A welding robot's cables enter through a box at the back of its base. This plate closes the box and carries what plugs in there.

- Box end: about 200 by 180 mm, with a central mouth of 156 by 134. Eight M5 threads lie at the corners and mid-sides of a 174 by 152 rectangle. A rubber gasket goes between.
- Two upright sockets, each with a 35 by 86 cut-out and four M4 screws on 32 by 103. Their levers sweep 51 by 140, and the levers' pins measure 57 across. One socket brings in the motors' 200 V and the earth, which a wire takes on to the base.
- A battery holder, opened from outside: body 32 across and 65 deep, flange 38 by 58, two M3 screws 46 apart.
- Behind the plate, a 44 by 62 circuit board on 10 mm spacers, with M3 screws on 35 by 53.
- Plugs are levered in and out by hand, among dust and spatter.
- 300 a year.

Everything behind the plate has to fit within the mouth, so the layout comes first. The sockets stand side by side, 62 mm apart, which leaves 11 mm between their 51 mm levers, 5 mm between the levers' pins and a 27 mm web between the cut-outs. The remaining strip takes the board above and the battery holder below, with 20 mm between them.

The plate is 188 by 166, so it overlaps the mouth by 16 mm all round for the gasket. It is laser-cut from S235, which needs no tooling for cut-outs that may change with the sockets.

At 5 mm thick it gives the M4 screws seven turns of thread and the M3 screws up to ten. All of them are tapped straight into the plate, so no nuts have to be held behind it. The board's four threads come out uncovered on the front, so its screws go in with thread sealant to keep dust out. The eight M5 holes are 5.5 mm. Edges are deburred and the plate is painted, except for a 10 mm circle round one corner hole on the front. There the screw goes in dry, with a serrated washer under its head, and earths the plate to the base. Without it, paint and gasket could insulate the plate, and a loose 200 V core could make it live.

CAD program (CadQuery, mm):

```python
"""Connector plate."""

import cadquery as cq

CLEAR = {2.5: 2.9, 3: 3.4, 4: 4.5, 5: 5.5, 6: 6.6, 8: 9, 10: 11, 12: 13.5, 16: 18}


def grid(across, along):
    return [(i * across / 2, j * along / 2) for i, j in ((1, 1), (-1, 1), (-1, -1), (1, -1))]


def pair(across, y=0):
    return [(-across / 2, y), (across / 2, y)]


PLATE_SIZE, SOCKET_PLATE_T, PLATE_SPOTS = (188, 166), 5, grid(174, 152) + pair(174) + [(0, 76), (0, -76)]  # connector plate
SOCKET_YS = (56, -6)
SOCKET_CUT = (35, 86)
SOCKET_SCREWS = (32, 103)
BOARD_AT = (-51, 31)
BOARD_SCREWS = (35, 53)
BATTERY_AT = (-57, -36)
BATTERY_SIZE = (32, 65)
BATTERY_SCREWS = [(0, 23), (0, -23)]


def moved_by(spots, x, y):
    return [(x + u, y + v) for u, v in spots]


sockets = (
    cq.Workplane("XY")
    .pushPoints([(y, 0) for y in SOCKET_YS])
    .rect(*SOCKET_CUT)
    .extrude(SOCKET_PLATE_T)
    .edges("|Z")
    .fillet(2)
)

# Threads are drawn at their major diameter
result = (
    cq.Workplane("XY")
    .rect(*PLATE_SIZE)
    .extrude(SOCKET_PLATE_T)
    .edges("|Z")
    .fillet(6)
    .cut(sockets)
    .faces(">Z")
    .workplane(origin=(0, 0, 0))
    .pushPoints(PLATE_SPOTS)
    .hole(CLEAR[5])
    .pushPoints([BATTERY_AT])
    .hole(BATTERY_SIZE[0] + 1)
    .pushPoints([p for y in SOCKET_YS for p in moved_by(grid(*SOCKET_SCREWS), y, 0)])
    .hole(4)
    .pushPoints(moved_by(grid(*BOARD_SCREWS), *BOARD_AT) + moved_by(BATTERY_SCREWS, *BATTERY_AT))
    .hole(3)
)
```
